A steel rod crosses a small scissor lift and is pressed into an arm at each end. A spacer is wanted round the rod, so that neither arm can creep inward along it.

- The arms' inner faces are 176 mm apart.
- The rod is 8 mm thick. For the last 7.5 mm before each arm it has a toothed band up to 8.25 mm across.
- The spacer goes over the rod's end before the second arm is pressed on, and must not stop that arm short of its place.
- A crossbar passes 14 mm from the rod's axis at the lowest position.
- It carries no load unless an arm creeps.
- It can be seen from the front, and is wiped with a damp cloth.
- 2,000 a year.

A plain length of stock tube is enough here, since it works only as a stop. I take 11 mm aluminium tube, 6063-T6, with a 1.2 mm wall. Its 8.6 mm bore slides over the 8.25 mm toothed band with 0.35 mm to spare, and its outside stays 8.5 mm clear of the crossbar.

The length is 175.5 mm, 0.5 mm less than the gap between the arms. So the press sets the arms' places and the tube does not, yet an arm that creeps is stopped after half a millimetre. Each end offers a ring of 37 mm² to the arm.

Sawing is the only shaping it needs, with the bore deburred so that it does not catch on the teeth. It weighs about 17 g. Black anodising covers the visible surface and stands up to wiping.

CAD program (FreeCAD, mm):

```python
"""Long tube."""

import FreeCAD as App
import Part
from FreeCAD import Vector

TUBE_D, TUBE_WALL, TUBE_PLAY = 11, 1.2, 0.5
ARM_T = 7
SHIM_T = 0.5
BAR_L = 158
COLLAR_T = 1.5
INNER_X = BAR_L / 2 + COLLAR_T  # from the rod's middle to the lift's other arms, which lie further in
OUTER_X = INNER_X + ARM_T + SHIM_T  # from the rod's middle to the inner faces of the arms pressed onto it
LONG_TUBE_L = 2 * OUTER_X - TUBE_PLAY
bore = TUBE_D - 2 * TUBE_WALL
outside = TUBE_D
thickness = LONG_TUBE_L

result = Part.makeCylinder(outside / 2, thickness).cut(Part.makeCylinder(bore / 2, thickness))
Part.show(result)
```
